This is the stiff upper half of a 1,310 mm wide slot die; 30 are needed a year. Measure x forward from its back face, z up from its clamping face and y from mid-length. Seventeen M12 bolts a side clamp it, from x 62, y 26, each 1 further forward and 37.5 further out. A lip insert has its rear face at x 121.5, is 17 high there and slopes down 25° over 15; 34 M5 screws at x 130, pitch 37.5, hold it. The insert's cavity is 1.5 deep at that joint. Twelve M8 screws, pitch 112.5, pull the back face at z -0.5; the space below is free to z -10.5 as far as x 31. End plates take M8 at (11.5, 15), (60, 15), (75.5, 23) and (116.5, 23). Two 6 mm dowels reach 2 mm up at x 41.5, y ±450. The body shifts 0.25 mm each way, swings open on M16 bars, and sees 10 bar of solvent-based liquid from x 74 forward, and from x 44.5 in the 22 mm wide feed slot at mid-length.

Gap error is what matters, so depth comes first. The body is 36.5 mm thick. Treated as a beam overhanging the middle bolts by 85 mm under a full 10 bar, it bends about 8 µm; at 20 mm it would bend six times as much. 17-4PH resists the liquid and comes aged, so it is milled from bar and then ground.

The back drops to 9.5 mm below the clamping face, which puts solid metal around the pull screws and still clears the floor by 1 mm. Bolt holes of 13.5 mm and dowel pockets of 10 mm let the body shift by 0.25 mm. Bolt heads are sunk 12.5 mm.

The insert seat follows the 25° slope, so its screws pull the insert back as well as up, and a relief groove in the corner lets the wheel finish both faces. A 6 mm radius arc brings the cavity flush to the insert. Four M10 threads run right through for jack screws that break the joint.

The model, in FreeCAD:

```python
"""Upper body. x and z are the whole die's: the back face is at x 18.5 and the clamping face at z 65.5."""

import FreeCAD as App
import Part
from FreeCAD import Vector
from math import radians, tan

HALF, TOP, PARTING, GAP = 655, 102, 65, 0.5  # GAP: the shim, and the slot with the lip relaxed for flushing
ROOF = PARTING + GAP
PITCH, ADJUSTERS = 37.5, 34
UP = Vector(0, 0, 1)
DOWN = Vector(0, 0, -1)
FORE = Vector(1, 0, 0)
SIDES = -1, 1
THREAD_PITCH = {4: 0.7, 5: 0.8, 6: 1, 8: 1.25, 10: 1.5, 12: 1.75, 16: 2}
CORE = {4: 3.3, 5: 4.2, 6: 5, 8: 6.8, 10: 8.5, 12: 10.2, 16: 14}
CLEAR = {4: 4.5, 5: 6, 6: 6.6, 8: 9, 10: 11, 12: 13.5}  # wide for M5: the lip inserts shrink in hardening
COUNTERBORE = {4: 8, 5: 10, 6: 11, 8: 14, 12: 20}
INSERT_X = 140
INSERT_H = 17
SEAT = 15
SEAT_ANGLE = 25
NOSE_X = INSERT_X + SEAT
SEAT_H = INSERT_H - SEAT * tan(radians(SEAT_ANGLE))
UNDERCUT = 1.5  # grinding relief in the corner of each seat
CAVITY_DEPTH = 1.5
CAVITY_REAR_R = 6
INSERT_SCREW_X = 8.5
INSERT_HEAD_Z = 18.5
BAR_W = 18
OFFSET_Z = 65
FENCE_Z = 55
BROW_X = 143
BROW_Z = 87.5
EDGE = 1
SCALLOP_X, SCALLOP_Y, SCALLOP_Z, SCALLOP_R = 105, 631, 97, 8
OFFSET_SHIM = 0.5
HEEL_X = 40
HEEL_Z = FENCE_Z + 1
BACK_X = BAR_W + OFFSET_SHIM
BOLT_X = 80.5
BOLT_Y = 26
BOLT_STEP = 1
BOLT_SINK = 12.5
UPPER_SCREWS = [(30, 80.5), (78.5, 80.5), (94, 88.5), (135, 88.5)]
LUG_AT = Vector(29, -649, TOP)


def row(count, pitch):
    return [(k - (count - 1) / 2) * pitch for k in range(count)]


def mirrored(points, z):
    return [Vector(x, side * y, z) for x, y in points for side in SIDES]


ADJUSTER_YS = row(ADJUSTERS, PITCH)
PULL_YS = row(12, 3 * PITCH)
BOLTS = [(BOLT_X + k * BOLT_STEP, BOLT_Y + k * PITCH) for k in range(17)]  # the row follows the manifold
JACKS, TURNING_BARS, BRACKETS = [(78, 82), (78, 607)], [(46, 75), (46, 635)], [(60, 196), (60, 571)]
WELL_X = 89
DOWELS = [(60, 450)]
UPPER_SECTION = [(BACK_X, HEEL_Z), (HEEL_X, HEEL_Z), (HEEL_X, ROOF), (INSERT_X, ROOF), (INSERT_X, ROOF + INSERT_H),
                 (NOSE_X, ROOF + SEAT_H), (NOSE_X, BROW_Z), (BROW_X, TOP),
                 (BACK_X + EDGE, TOP), (BACK_X, TOP - EDGE)]
UPPER_SEATS = [(mirrored(BOLTS, TOP), DOWN, 12, BOLT_SINK, TOP - BOLT_SINK - ROOF),
               ([Vector(INSERT_X + INSERT_SCREW_X, y, TOP) for y in ADJUSTER_YS], DOWN, 5, TOP - ROOF - INSERT_HEAD_Z, INSERT_HEAD_Z - SEAT_H)]
DOWEL_ROOMS = (mirrored(DOWELS, ROOF), UP, 10, 4)
UPPER_TAPS = [(mirrored(JACKS, TOP), DOWN, 10, TOP - ROOF + 4),  # jack screws, and above them DIN 580 M10 eyes, over the centre of mass
              (mirrored(TURNING_BARS, TOP), DOWN, 16, 24),  # two M16 turning bars, 600 long, swing the upper body with 75 N in all
              (mirrored(BRACKETS, TOP), DOWN, 10, 18),  # M10 for the line's brackets
              ([Vector(WELL_X, 0, TOP)], DOWN, 6, 15),  # M6 temperature probe
              ([Vector(BACK_X, y, OFFSET_Z) for y in PULL_YS], FORE, 8, 13),
              ([LUG_AT], DOWN, 4, 8),
              *[([Vector(x, side * HALF, z) for x, z in UPPER_SCREWS], Vector(0, -side, 0), 8, 12) for side in SIDES]]


def prism(points):
    """A section in x and z, drawn out over the full width."""
    wire = Part.makePolygon([Vector(x, -HALF, z) for x, z in points + points[:1]])
    return Part.Face(wire).extrude(Vector(0, 2 * HALF, 0))


def drill(body, places, direction, diameter, depth):
    return body.cut([Part.makeCylinder(diameter / 2, depth, place, direction) for place in places])


def tap(body, places, direction, size, depth):
    body = drill(body, places, direction, CORE[size], depth + 3 * THREAD_PITCH[size])
    return drill(body, places, direction, size, depth)


def seat(body, places, direction, size, depth, grip):
    body = drill(body, places, direction, COUNTERBORE[size], depth)
    return drill(body, places, direction, CLEAR[size], depth + grip)


def undercut(z, way):
    """A groove cut at 45 degrees into the corner of a lip insert's seat, from above (1) or below (-1)."""
    return [(INSERT_X + a * UNDERCUT, z + way * b * UNDERCUT) for a, b in [(-1, 0), (0, -1), (3, 2), (2, 3)]]


scallop = Part.makeBox(60, 60, 20, Vector(0, -30, 0))
scallop = scallop.makeFillet(SCALLOP_R, [e for e in scallop.Edges if e.BoundBox.XLength > 30])

body = prism(UPPER_SECTION)
body = body.cut(prism(undercut(ROOF + INSERT_H, -1)))
body = body.cut(Part.makeCylinder(CAVITY_REAR_R, 2 * HALF,
                                  Vector(INSERT_X, -HALF, ROOF + CAVITY_DEPTH - CAVITY_REAR_R), Vector(0, 1, 0)))
for place in mirrored([(SCALLOP_X, SCALLOP_Y + 30)], SCALLOP_Z):
    body = body.cut(scallop.translated(place))
body = drill(body, *DOWEL_ROOMS)
for holes in UPPER_SEATS:
    body = seat(body, *holes)
for holes in UPPER_TAPS:
    body = tap(body, *holes)

result = body
Part.show(result)
```
